An outdoor instrument case of black polypropylene needs a plate for its name and data on one side wall, which is 3.5 mm thick and already carries a pressure vent with a 22 mm round collar. From the vent's axis, two 3.1 mm holes are drilled through the wall 45 mm to the left and right and 19 mm toward the case's floor; ribs limit the room to 60 mm on each side, and the flat wall ends 38 mm toward the floor. The plate gets rained on and rubbed in vans, the vent must stay free, and 400 are needed a year.

The plate has to stay legible after years of rubbing, so it is 2.5 mm 5052 sheet with a powder coat, not a sticker, which holds poorly on polypropylene. It is cut by laser and tumbled, so no sharp edge is left under the coat. A coat alone carries no text, so name and data are engraved through the coat and 0.2 mm into the metal before the plate is fitted. The metal bared in the letters needs no paint, since 5052 stands rain well.

The name has capitals 5.8 mm high, and the line of data 3.6 mm. The name is about 65 mm long, so both lines fit below the notch and between the rivet heads. The brief doesn't give the wording: the model has the product's name and its supply, and any other text goes in at LETTERING.

It measures 112 × 34 mm with 4 mm corners. Centred on the two drilled holes, it stays 4 mm clear of the ribs and 2 mm inside the end of the flat wall.

A plate that kept wholly below the vent's collar, with the same gap, would be only 23 mm high. This one runs up beside the vent instead, and has a round notch of 13 mm radius about the vent's axis. That leaves a 2 mm gap round the collar for air and for a cloth.

Two 3.1 mm holes match those in the wall, for 3 mm rivets. They are plugged while the plate is coated, since even 0.06 mm of powder on their walls would leave only 2.98 mm. The rivets are set in sealant, because they pass through the wall and would otherwise let rain into the case.

The model, in build123d:

```python
"""Type plate. The origin is midway between the rivet holes, on the face against the wall; y runs away from the case's floor, and the vent's axis is at y = 19.

PLATE_Z and VALVE_Z are the places of plate and vent, measured from the case's rim.
"""

from build123d import *

PLATE_L, PLATE_H, PLATE_T, PLATE_Z, PLATE_NOTCH, PLATE_RIVET, PLATE_RIVETS_Y = 112, 34, 2.5, -61, 13, 3, 45
VALVE_Z = -42
LETTERING, ENGRAVING = [("SEWER CAMERA", 8, -1), ("11.1 V DC, 15 W", 5, -10)], 0.2  # text, font size and y of each line; depth in the metal

with BuildPart() as plate:
    with BuildSketch():
        RectangleRounded(PLATE_L, PLATE_H, 4)
        with Locations((0, VALVE_Z - PLATE_Z)):
            Circle(PLATE_NOTCH, mode=Mode.SUBTRACT)
        with Locations((-PLATE_RIVETS_Y, 0), (PLATE_RIVETS_Y, 0)):
            Circle((PLATE_RIVET + 0.1) / 2, mode=Mode.SUBTRACT)
    extrude(amount=PLATE_T)
    with BuildSketch(Plane.XY.offset(PLATE_T)):
        for text, size, y in LETTERING:
            with Locations((0, y)):
                Text(text, size)
    extrude(amount=-ENGRAVING, mode=Mode.SUBTRACT)  # cut after coating, through the coat

result = plate.part
```
